- Upper half of a flue fan's scroll casing; it carries motor and wheel, 0.9 kg.
- Datum: shaft axis, joint face; x along the outflow, z towards the motor. Places are x/y/z.
- Wheel: 114 mm across, top at z 25.1. Shaft: 6 mm, swaying 1.25 mm.
- Rubber mounts, radius 53, at −90°, 30°, 150°: tubes 15/12 mm standing on z 31.5. Inside, 6 mm sleeves stand on z 42; M4 screws reach 8 mm deeper.
- Rubber buffer: 13 mm neck, 2.5 mm long, at −60/2/55; pushes along −x with 9 N.
- Sensor: 14 mm hole at 41.6/−60.5/40.9, facing 45° up towards +x. Probe: holes 4 mm at −23.5/−65.5, 4.5 mm at −15.5/−68.5.
- Lower half: lip 1.2 x 2 mm inside the outline, R67.75, R74.25, R80.75, R120 about −3.25/3.25, −3.25/−3.25, 3.25/−3.25, −55.5/3.25; in the spigot, up to x 112, lips 0.95 x 1.5 mm flush with the bore instead; shared 11.5 mm ring bosses at 63/−84, −39.5/−71.7, −22.5/68.5; ST3.5 screw at 72.5/−14.
- Spigot: 60 mm, y −54, to x 114.
- 160 °C; 200,000 yearly.

So many seats on one thin shell call for a casting: aluminium A380, die cast with 2 mm walls. Only the sensor's port and the three M4 threads are machined.

Each mount gets a raised seat of 17 mm and a post that is 8 mm across at its top. The post is drilled 11.5 mm deep, which stops short of the gas space, and tapped for 9.5 mm, so the screw's 8 mm fit. At the 30° mount the seat's foot, 21 mm across, reaches out over the casing's rounded edge. Sunk only 1 mm into the roof, it would jut up to 1.8 mm out there, an undercut that locks the casting in its die. So the foot goes 3 mm deep, with draft on its side. At that depth the edge stands 0.4 mm further out than the foot, which thus runs into the wall.

The buffer's neck drops into a cradle that is open at the top. Its bracket stands 34.5 mm high. The buffer's 9 N acts 25 mm above the foot, and the plate alone, 25 x 3.5 mm there, sees under 5 MPa; two columns stiffen its edges.

A band 1.5 mm thick runs round the joint up to the spigot, because the rebate for the lip takes away the whole wall there. The shaft's hole is 10 mm, which leaves 2 mm all round for the sway. A roof-shaped boss gives the sensor its sloping face.

The model, in CadQuery:

```python
"""Motor shell."""

from math import atan2, cos, degrees, radians, sin, sqrt, tan
import cadquery as cq

JOINT_Z, HALF, CORNER, DRAFT = 30.5, 30, 8, 1.5
WALL = 2
SIDE_Y = -84  # the straight side of the scroll
SPIRAL = 3.25  # the scroll is three quarter arcs, centred on a square of this half side
TONGUE_R, TONGUE_ARC, TONGUE_BLEND = 120, 33, 5
OUTLET_D = 60  # spigot for a 60/100 coaxial flue
SQUARE_X, ROUND_X, SPIGOT_X, MOUTH_X, SWELL = 30, 77, 88, 114, 0.5
BAND, BAND_END = 1.5, 92.5
LIP_H = 2
LIP_PLAY = 0.2
LAP_T, LAP_H, LAP_PLAY, LAP_END = 0.95, 1.5, 0.1, 112  # the lip runs on inside the spigot's wall
SHAFT_HOLE = 10
BOSS_D, BOSS_X, BOSS_ANGLE, BOSS_COLLAR, BOSS_END, BOSS_BEAD = 11.5, 63, 238, 1.6, 6.4, 0.2
REAR_BOSS_ANGLE = 105
GATE_W = 26  # flat on the band where the metal enters
FACET_ANGLE, FACET_R, FACET_W, FACET_H = 231, 83, 22, 20
EAR_AT, EAR_R, EAR_H = (72.5, -14), 5, 4
FACE_Y = SIDE_Y - BAND - 0.2
LEDGE_X, LEDGE_W, LEDGE = 17, 27, ((FACE_Y, 0), (FACE_Y - 0.4, 23), (FACE_Y - 6.5, 29.5))
LUG_X, LUG_H = 88, 19
GABLE_AT, GABLE_H, GABLE_W, PORT_D, PORT_DOWN = (33.5, -60.5), 19, 25, 14, 11.5
PAD_H, PAD_W = 1, 11.5
PAD_HOLES = (((-23.5, -65.5), 4), ((-15.5, -68.5), 4.5))
PAD_DIMPLES = (((-31, -60), 4), ((-23, -59.5), 7))
BRACKET_X, BRACKET_W, BRACKET_T, BRACKET_H = -60, 29, 2.5, 34.5
MOUNT_R, MOUNT_ANGLES = 53, (-90, 30, 150)
SEAT_D = 17
SEAT_H = 1.5
MOUNT_HEAD_H = 2.2
POST_D = 8
POST_DRAFT = 0.25
SLEEVE_L = 8
MOUNT_BORE = 12
MOUNT_FOOT = 1
HEAD_GAP = 0.8
BUFFER_Y = 2
BUFFER_Z = 85.5
BUFFER_NECK = 13
M4 = 4
M4_CORE = 3.3
TAP_DEPTH = 9.5
DRILL_DEPTH = 11.5
CARRIER_Z = 77.5


def polar(r, angle):
    return r * cos(radians(angle)), r * sin(radians(angle))


OUTLET_Y, SCROLL_R = SIDE_Y + OUTLET_D / 2, -SIDE_Y - SPIRAL
MOUNTS = [polar(MOUNT_R, angle) for angle in MOUNT_ANGLES]
POST_TOP = CARRIER_Z + MOUNT_HEAD_H + HEAD_GAP - SLEEVE_L
ARCS = [((SCROLL_R - 5 * SPIRAL - TONGUE_R, SPIRAL), TONGUE_R, -TONGUE_ARC, TONGUE_ARC),  # centre, radius, start, size
        ((-SPIRAL, SPIRAL), SCROLL_R - 4 * SPIRAL, 0, 90),
        ((-SPIRAL, -SPIRAL), SCROLL_R - 2 * SPIRAL, 90, 90),
        ((SPIRAL, -SPIRAL), SCROLL_R, 180, 90)]
BOSSES = [cq.Location(cq.Plane((BOSS_X, SIDE_Y, 0), (1, 0, 0), (0, -1, 0)))] + [
    cq.Location(cq.Plane(cq.Vector(*centre) + cq.Vector(*polar(r, angle)),
                         cq.Vector(*polar(1, angle + 90)), cq.Vector(*polar(1, angle))))
    for angle, (centre, r, _, _) in ((BOSS_ANGLE, ARCS[3]), (REAR_BOSS_ANGLE, ARCS[2]))]
PORT = cq.Plane((*GABLE_AT, HALF + GABLE_H), (1, 0, -1), (1, 0, 1))


def turned(*profile):
    """A solid of revolution about z, from (radius, z) points."""
    return cq.Workplane("XZ").polyline(profile).close().revolve(360, (0, 0, 0), (0, 1, 0))


def drilled(d, depth):
    return turned((0, 1), (d / 2, 1), (d / 2, -depth), (0, -depth - 0.3 * d))


def flared(width, height, draft):
    """A trapezium that stands on y = 0 and widens by draft degrees a side."""
    top = width / 2 + height * tan(radians(draft))
    return [(-width / 2, 0), (width / 2, 0), (top, height), (-top, height)]


def edges_within(body, at, reach, low, high):
    """The edges that lie wholly within reach (x, y) of a place, between two heights."""
    return body.edges().filter(lambda edge: all(
        abs(v.x - at[0]) < reach[0] and abs(v.y - at[1]) < reach[1] and low < v.z < high
        for v in (edge.positionAt(0), edge.positionAt(0.5), edge.positionAt(1))))


def pillar(long, wide, corner, height, draft):
    return cq.Workplane().rect(long, wide).extrude(height, taper=draft).edges("not #Z").fillet(corner)


def joint_plan(inset, end):
    """The outline of scroll and duct at the joint, up to x = end."""
    low, high = SIDE_Y + inset, SIDE_Y + OUTLET_D - inset
    (x, y), r, _, _ = ARCS[0]
    plan = (cq.Workplane().moveTo(SPIRAL, low).lineTo(end, low).lineTo(end, high)
            .lineTo(x + sqrt((r - inset) ** 2 - (high - y) ** 2), high))
    for (x, y), r, start, size in ARCS:
        (x1, y1), (x2, y2) = polar(r - inset, start + 0.8 * size), polar(r - inset, start + size)
        plan = plan.threePointArc((x + x1, y + y1), (x + x2, y + y2))
    return plan.close()


def lap_plan(play=0):
    """The two lips on the inside of the spigot's wall."""
    outer, inner = OUTLET_D / 2 - (WALL - LAP_T - play), OUTLET_D / 2 - (WALL + 2 * play)
    return (cq.Workplane(origin=((SPIGOT_X + LAP_END) / 2 - 1, OUTLET_Y, 0))
            .rarray(1, outer + inner, 1, 2)
            .rect(LAP_END - SPIGOT_X + 2 + 4 * play, outer - inner))


def scroll_section(plane, r, inset):
    high, corner, lean = HALF - inset, CORNER - inset, radians(DRAFT)
    x, y = r - inset - (high - corner) * tan(lean) - corner / cos(lean), high - corner  # centre of the corner
    (x1, y1), (x2, y2) = polar(corner, DRAFT), polar(corner, 45 + DRAFT / 2)
    return (cq.Workplane(plane)
            .lineTo(r - inset, 0)
            .lineTo(x + x1, y + y1)
            .threePointArc((x + x2, y + y2), (x, high))
            .lineTo(0, high)
            .close())


def duct(inset):
    """Half of the outlet: its outer side goes from square to round, then comes the spigot."""
    r, corner, lean = OUTLET_D / 2 - inset, CORNER - inset, radians(DRAFT)
    x, y = corner / cos(lean) + (r - corner) * tan(lean) - r, r - corner  # centre of the corner
    (x1, y1), (x2, y2) = polar(corner, 135 - DRAFT / 2), polar(corner, 180 - DRAFT)
    body = (cq.Workplane(cq.Plane((SQUARE_X, OUTLET_Y, 0), (0, 1, 0), (1, 0, 0)))
            .moveTo(r, 0)
            .threePointArc(polar(r, 45), (0, r))
            .lineTo(x, r)
            .threePointArc((x + x1, y + y1), (x + x2, y + y2))
            .lineTo(-r, 0)
            .close()
            .workplane(offset=ROUND_X - SQUARE_X)
            .moveTo(r + SWELL, 0)
            .threePointArc((0, r + SWELL), (-r - SWELL, 0))
            .close()
            .loft(ruled=True))
    spigot = (cq.Workplane(origin=(0, OUTLET_Y, 0))
              .polyline([(ROUND_X, 0), (MOUTH_X + 1, 0), (MOUTH_X + 1, r), (SPIGOT_X, r), (ROUND_X, r + SWELL)])
              .close()
              .revolve(180, (0, 0, 0), (1, 0, 0)))
    # draft on the mouth
    slant = OUTLET_D * tan(radians(0.7))
    mouth = (cq.Workplane("XZ")
             .polyline([(MOUTH_X + slant, -OUTLET_D), (MOUTH_X + 2, -OUTLET_D),
                        (MOUTH_X + 2, OUTLET_D), (MOUTH_X - slant, OUTLET_D)])
             .close()
             .extrude(1 - SIDE_Y))
    return body.union(spigot).cut(mouth)


def gable(inset):
    """The roof-shaped boss that carries the sloping port, which the boiler's sensor closes."""
    low, high = HALF - 6, HALF + GABLE_H - inset * sqrt(2)
    roof = (cq.Workplane("XZ", origin=(GABLE_AT[0], 0, 0))
            .polyline([(low - high, low), (high - low, low), (0, high)])
            .close()
            .extrude(-SIDE_Y))
    return (cq.Workplane(origin=(*GABLE_AT, low))
            .rect(4 * GABLE_H, GABLE_W - 2 * inset)
            .extrude(high, taper=6)
            .intersect(roof)
            .edges("not <Z")
            .fillet(3 - inset))


def volute(inset):
    """Half of the casing as a solid: its outside, or the room inside a wall of inset."""
    body = cq.Workplane()
    for centre, r, start, size in ARCS:
        plane = cq.Plane(cq.Vector(*centre), cq.Vector(*polar(1, start)), cq.Vector(*polar(1, start - 90)))
        body = body.union(scroll_section(plane, r, inset).revolve(size, (0, 0, 0), (0, 1, 0)))
    side = cq.Plane((SPIRAL, -SPIRAL, 0), (0, -1, 0), (-1, 0, 0))
    body = body.union(scroll_section(side, SCROLL_R, inset).extrude(SPIRAL - SQUARE_X))
    body = body.union(gable(inset)).union(duct(inset))
    if not inset:
        crease = (body.edges(cq.selectors.BoxSelector((50, -47, 1), (65, -20, HALF)))
                  .filter(lambda edge: edge.geomType() == "BSPLINE"))
        body = crease.fillet(TONGUE_BLEND)
        body = edges_within(body, GABLE_AT, (GABLE_H + 5, GABLE_W / 2 + 1), HALF - 5, HALF + 1).fillet(2)
    return body


def side_lug(profile, root, draft, tip):
    """A lug on the -y side of a shell: a (y, z) profile whose width narrows away from the joint."""
    width = cq.Workplane("XZ").polyline(flared(root, HALF + 5, -draft)).close().extrude(120)
    return (cq.Workplane("YZ")
            .polyline(profile)
            .close()
            .extrude(root, both=True)
            .intersect(width)
            .faces("<Y")
            .edges("not |X")
            .fillet(tip))


def ledge():
    """The upturned hook on the straight side of the scroll."""
    (y, z), back = LEDGE[-1], FACE_Y + 9
    hook = side_lug([(back, 0), *LEDGE, (y + 0.2, z + 4), (FACE_Y + 0.5, HALF - 2), (back, HALF - 2)], LEDGE_W, 5, 3)
    return (hook.faces().filter(lambda face: face.normalAt().z > 0.5)
            .edges().filter(lambda edge: edge.Center().y < back - 1)
            .fillet(1.3))


def joint_fittings(band_h):
    """What both shells carry at the joint: the band, three half bosses and the screw's ear."""
    r = BOSS_D / 2
    rim = joint_plan(-BAND, BAND_END).extrude(band_h, taper=DRAFT)
    rim = rim.faces(">Z").wires().toPending().extrude(2.5, taper=45)
    rim = rim.union(cq.Workplane(origin=(SPIRAL - SCROLL_R - 0.1, -SPIRAL, 0))
                    .rect(2 * BAND, GATE_W)
                    .extrude(band_h, taper=DRAFT))
    boss = turned((0, -1), (r + 1, -1), (r + 1, BOSS_COLLAR - 0.2), (r, BOSS_COLLAR), (r, BOSS_END - 1),
                  (r + BOSS_BEAD, BOSS_END - 0.75), (r - 0.2, BOSS_END - 0.15), (0, BOSS_END))
    # slots in the ends of the split bosses
    boss = boss.cut(cq.Workplane(origin=(0, 0, BOSS_END)).box(8.5, 1.6, 4))
    for place in BOSSES:
        rim = rim.union(cq.Workplane(obj=boss.val().moved(place)))
    ear = (cq.Workplane(origin=(*EAR_AT, 0))
           .moveTo(EAR_R, 0)
           .threePointArc(polar(EAR_R, 45), (0, EAR_R))
           .lineTo(-12, EAR_R)
           .lineTo(-12, -11)
           .lineTo(EAR_R, -11)
           .close()
           .extrude(EAR_H, taper=DRAFT))
    return rim.union(ear).cut(cq.Workplane(origin=(0, 0, -10)).box(300, 300, 20))


shell = volute(0).union(joint_fittings(3.5)).union(ledge().translate((LEDGE_X, 0, 0)))
shell = shell.union(cq.Workplane(origin=(FACET_R - 2.5, 0, 0))
                    .rect(5, FACET_W)
                    .extrude(FACET_H, taper=DRAFT)
                    .rotate((0, 0, 0), (0, 0, 1), FACET_ANGLE))

# lug on the outlet, with its rib and gusset
for x, long, wide in ((LUG_X, 4.5, 9), (LUG_X + 2, 5, 3.8)):
    shell = shell.union(pillar(long, wide, 1, LUG_H + 1.5, 2).translate((x, OUTLET_Y, HALF - 1.5)))
shell = shell.union(cq.Workplane(origin=(LUG_X - 9.5 / 2, OUTLET_Y, HALF - 1))
                    .rect(9.5, 3.2)
                    .workplane(offset=LUG_H + 1)
                    .center((9.5 - 4.5) / 2, 0)
                    .rect(4.5, 2)
                    .loft())
shell = edges_within(shell, (LUG_X, OUTLET_Y), (10, 5), HALF - 1, HALF + 1).fillet(1)
shell = edges_within(shell, (LUG_X, OUTLET_Y), (10, 5), HALF + LUG_H - 1, HALF + LUG_H + 1).fillet(0.7)

# pad for the boiler's pressure probe, which closes its two holes
pad = cq.Workplane()
for ((ax, ay), _), ((bx, by), _) in (PAD_HOLES, PAD_DIMPLES):
    length = sqrt((bx - ax) ** 2 + (by - ay) ** 2)
    pad = pad.union(cq.Workplane(origin=((ax + bx) / 2, (ay + by) / 2, HALF - 1.5))
                    .slot2D(length + PAD_W, PAD_W, degrees(atan2(by - ay, bx - ax)))
                    .extrude(0.5))
shell = shell.union(pad.faces(">Z").wires().toPending().extrude(PAD_H + 1, taper=15))
shell = edges_within(shell, PAD_DIMPLES[1][0], (20, 20), HALF + 0.5, HALF + PAD_H + 0.5).fillet(0.6)

# seats and posts of the mounts; the foot goes down into the casing's rounded edge, so that it leaves no undercut
r, foot, top = SEAT_D / 2, SEAT_H + MOUNT_FOOT, POST_TOP - JOINT_Z - HALF
post = turned((0, -3), (r + 2.1, -3), (r + 2, 0), (r + 0.3, 0), (r, SEAT_H), (MOUNT_BORE / 2, SEAT_H), (MOUNT_BORE / 2 - 0.1, foot),
              (POST_D / 2 + POST_DRAFT, foot), (POST_D / 2, top), (1.55, top), (1.2, top - 8), (0, top - 8))
post = post.edges(cq.selectors.RadiusNthSelector(-3)).fillet(1.2)
for at in MOUNTS:
    shell = shell.union(post.translate((*at, HALF)))

# bracket with the buffer's cradle
shell = shell.union(cq.Workplane(origin=(BRACKET_X, BUFFER_Y, HALF - 1))
                    .rect(BRACKET_T + 1, BRACKET_W - 4)
                    .extrude(BRACKET_H + 1, taper=1.1))
for side in (-1, 1):
    shell = shell.union(pillar(5.5, 5.5, 1.7, BRACKET_H + 1, 1.1)
                        .translate((BRACKET_X, BUFFER_Y + side * (BRACKET_W - 4) / 2, HALF - 1)))
shell = edges_within(shell, (BRACKET_X, BUFFER_Y), (4, BRACKET_W / 2 + 2), HALF - 1, HALF + 1).fillet(1.5)
left, right, upper_right, upper_left = flared(BUFFER_NECK, BUFFER_NECK, 3)
shell = shell.cut(cq.Workplane("YZ", origin=(BRACKET_X, BUFFER_Y, BUFFER_Z - JOINT_Z))
                  .moveTo(*left)
                  .threePointArc((0, -BUFFER_NECK / 2), right)
                  .lineTo(*upper_right)
                  .lineTo(*upper_left)
                  .close()
                  .extrude(4, both=True))

# room, rebate for the lip, cored holes
shell = shell.cut(volute(WALL))
shell = shell.cut(joint_plan(-LIP_PLAY, SPIGOT_X + LIP_PLAY).extrude(LIP_H + LIP_PLAY))
shell = shell.cut(lap_plan(LAP_PLAY).extrude(LAP_H + LIP_PLAY))
for at, d in (((0, 0), SHAFT_HOLE), *PAD_HOLES):
    shell = shell.cut(cq.Workplane(origin=(*at, HALF + PAD_H)).circle(d / 2).extrude(-2 * WALL))
for at, d in PAD_DIMPLES:
    shell = shell.cut(turned((0, -0.5), (d / 2 - 1, -0.5), (d / 2, 0), (0, 0)).translate((*at, HALF + PAD_H)))
shell = shell.cut(turned((0, 0), (1.9, 0), (2.15, EAR_H), (0, EAR_H)).translate((*EAR_AT, 0)))

shell = shell.cut(cq.Workplane(PORT).center(PORT_DOWN, 0).circle(PORT_D / 2).extrude(-1.5 * WALL))
shell = shell.cut(cq.Workplane(origin=(0, 0, POST_TOP - JOINT_Z)).pushPoints(MOUNTS).circle(M4 / 2).extrude(-TAP_DEPTH))
for at in MOUNTS:
    shell = shell.cut(drilled(M4_CORE, DRILL_DEPTH).translate((*at, POST_TOP - JOINT_Z)))

result = shell
```
